At the right front of a pool cleaner, one piece must carry the end of the brush roller and an idler gear, and shield their gears. From the front axle, forward and up, the roller's axis is at (72, −31.5) mm, the idler's at (47.4, −14.4), and the frame's two 8 mm screw bosses at (21, −40) and (42, 22); the floor is 67 mm below. From the robot's centre plane outward, the roller's 10.25 mm bore runs from 133 to 149.5 mm, the idler's 8.25 mm bore from 138.9 to 149.5 mm, the bosses end at 150 mm, the roller's flange, 54 mm across, ends at 138.5 mm and the frame's rim at 139 mm, the roller's gear, 30 mm across, lies from 138.5 to 146.5 mm, the idler, 36 mm across, from 139.6 to 147.6 mm, a gear 69 mm across on the front axle lies from 141.1 to 149 mm, and the wheel's flange begins at 157 mm. The roller's end may press with 18 N when the robot is set down full of water; 20,000 a year, for use in pool water.

All room lies inside the wheel's flange, so the piece is a shallow shell from 140 to 156 mm, open toward the robot. Its outline is round about the roller and tapers back to the two screws. A cut-out clears the gear on the front axle. Below the roller it stays about 4 mm off the floor.

Both gears turn on stubs moulded with the shell, 10 and 8 mm across, which saves two pins. The stubs are hollow, so they don't sink, and have a shoulder at 149.8 mm that leaves the hubs 0.3 mm. The roller's flange keeps the idler on its stub.

PP with 30 % glass stays stiff in water. With 18 N at the tip of the roller's stub, 16.8 mm from its shoulder, the root sees 302 N mm / 85 mm³ = 3.6 MPa.

Two deep screw wells have sockets, 8.3 mm across and 3 mm deep, that slip over the frame's bosses and locate the piece before the screws go in.

The model, in FreeCAD:

```python
"""Right support. x is forward, y up, and z outward from the robot's centre plane; the front axle is at x = 91, y = 68."""

import math
import FreeCAD as App
import Part
from FreeCAD import Vector

WALL = 2.5
RIB = 2.2
DRAFT = 0.6
LEAD_IN = 0.4
CORNER_R = 1
SHUT_OFF = 3
FRONT_X = 91
FRONT_Z = 68
ROLLER_X = 163
ROLLER_Z = 36.5
TUBE_END = 136
ROLLER_STUB_D = 10
IDLER_STUB_D = 8
SUPPORT_X, SUPPORT_Z, SUPPORT_R, SUPPORT_IN, SUPPORT_OUT, SUPPORT_SEAT = 162, 34.5, 29.5, 140, 156, 150
SUPPORT_SCREWS = [(112, 28), (133, 90)]
ROLLER_GEARS_IN = 141
CLEAR_D = 4.3
HEAD_ROOM_D = 8.6
SOCKET_D, SOCKET_DEEP = 8.3, 3  # a socket locates a boss before its screw goes in
COARSE = 1.5
FACE = 8
WHEEL_GEAR_TEETH = 44
IDLER_TEETH = 22
ROLLER_TEETH = 18


def lean(height, angle=DRAFT):
    return abs(height) * math.tan(math.radians(angle))


def polar(r, angle):
    return r * math.cos(math.radians(angle)), r * math.sin(math.radians(angle))


def section_of(*points):
    """A half section (radius, z) to revolve about z."""
    corners = [Vector(r, 0, z) for r, z in points]
    return Part.Face(Part.makePolygon(corners + corners[:1]))


def turned(x, y, *points):
    """A half section (radius, z), revolved about the upright axis through x, y."""
    solid = section_of(*points).revolve(Vector(0, 0, 0), Vector(0, 0, 1), 360)
    return solid.translated(Vector(x, y, 0))


def post(x, y, d, root, tip, angle=DRAFT):
    """A drafted boss or cored hole along z: d across at its tip, wider at its root."""
    return Part.makeCone(d / 2 + lean(tip - root, angle), d / 2, abs(tip - root), Vector(x, y, root), Vector(0, 0, tip - root))


def rod(x, y, d, z0, z1):
    return Part.makeCylinder(d / 2, abs(z1 - z0), Vector(x, y, min(z0, z1)))


def seat(x, y, mouth, end, d):
    """A seat with a lead-in at its open end."""
    way = math.copysign(1, end - mouth)
    return turned(x, y, (0, mouth), (d / 2 + LEAD_IN, mouth), (d / 2, mouth + way * LEAD_IN), (d / 2, end), (0, end))


def cup(x, y, root, tip, socket=0, room=HEAD_ROOM_D, hole=CLEAR_D):
    """A screw well that stands out from root to tip: its outside, and its room with the screw's hole. socket: how far its rim stands round the boss that it seats."""
    way, rim = math.copysign(WALL, tip - root), tip + math.copysign(socket, tip - root)
    outside = post(x, y, HEAD_ROOM_D + 2 * RIB, root + way / 2, rim)
    if socket:
        outside = outside.cut(seat(x, y, rim, tip, SOCKET_D))
    return outside, post(x, y, room, root, tip - way).fuse(rod(x, y, hole, tip - 2 * way, tip + way / 5))


def idler_centre():
    """Where the idler meshes with both the wheel's gear and the roller's."""
    near, far = COARSE * (WHEEL_GEAR_TEETH + IDLER_TEETH) / 2, COARSE * (IDLER_TEETH + ROLLER_TEETH) / 2
    dx, dz = ROLLER_X - FRONT_X, ROLLER_Z - FRONT_Z
    x, z = polar(near, math.degrees(math.atan2(dz, dx) + math.acos((near ** 2 + dx ** 2 + dz ** 2 - far ** 2) / (2 * near * math.hypot(dx, dz)))))
    return FRONT_X + x, FRONT_Z + z


def support_outline(grow, z):
    """Round about the roller, and tapering back to the two screws."""
    circles = [(Vector(SUPPORT_X, SUPPORT_Z, 0), SUPPORT_R + grow)]
    circles += [(Vector(x, y, 0), 10 + grow) for x, y in SUPPORT_SCREWS[::-1]]
    normals = [math.degrees(math.atan2(b.y - a.y, b.x - a.x) - math.acos((r - s) / (b - a).Length)) for (a, r), (b, s) in zip(circles, circles[1:] + circles[:1])]
    arcs = [[centre + Vector(*polar(r, a0 + (a1 - a0) % 360 * k / 2), z) for k in range(3)] for (centre, r), a0, a1 in zip(circles, normals[-1:] + normals, normals)]
    edges = []
    for arc, after in zip(arcs, arcs[1:] + arcs[:1]):
        edges += [Part.Arc(*arc).toShape(), Part.LineSegment(arc[2], after[0]).toShape()]
    return Part.Wire(edges)


def wheel_gear_room():
    return post(FRONT_X, FRONT_Z, COARSE * (WHEEL_GEAR_TEETH + 2) + 3, SUPPORT_OUT + 1, SUPPORT_IN - 1, SHUT_OFF)


def support_cores():
    return [cup(x, z, SUPPORT_OUT, SUPPORT_SEAT)[1] for x, z in SUPPORT_SCREWS]


idler = True

face, shoulder, taper = SUPPORT_OUT - WALL, ROLLER_GEARS_IN + FACE + 0.8, lean(SUPPORT_OUT - SUPPORT_IN, 1.5)
stubs = [(ROLLER_X, ROLLER_Z, ROLLER_STUB_D, TUBE_END - 3)] + [(*idler_centre(), IDLER_STUB_D, SUPPORT_IN - 0.5)] * idler

support = Part.makeLoft([support_outline(0, SUPPORT_IN), support_outline(-taper, SUPPORT_OUT)], True, True)
support = support.makeFillet(2, [e for e in support.Edges if e.CenterOfMass.z > SUPPORT_OUT - 0.1])
support = support.cut(Part.makeLoft([support_outline(-RIB, SUPPORT_IN), support_outline(-RIB - taper, face)], True, True))
support = support.makeFillet(CORNER_R, [e for e in support.Edges if abs(e.CenterOfMass.z - face) < 0.1])
support = support.fuse([cup(x, z, SUPPORT_OUT, SUPPORT_SEAT, SOCKET_DEEP)[0] for x, z in SUPPORT_SCREWS])
support = support.cut(wheel_gear_room())
for x, z, d, tip in stubs:
    end = d / 2 - lean(shoulder - tip)
    support = support.fuse(turned(x, z, (0, face + 0.5), (d / 2 + 1.2, face + 0.5), (d / 2 + 1.1, shoulder), (d / 2, shoulder), (end, tip + LEAD_IN), (end - LEAD_IN, tip), (0, tip)))
    support = support.cut(post(x, z, d - 4, tip, face))
support = support.cut(support_cores())

result = support.removeSplitter()
Part.show(result)
```
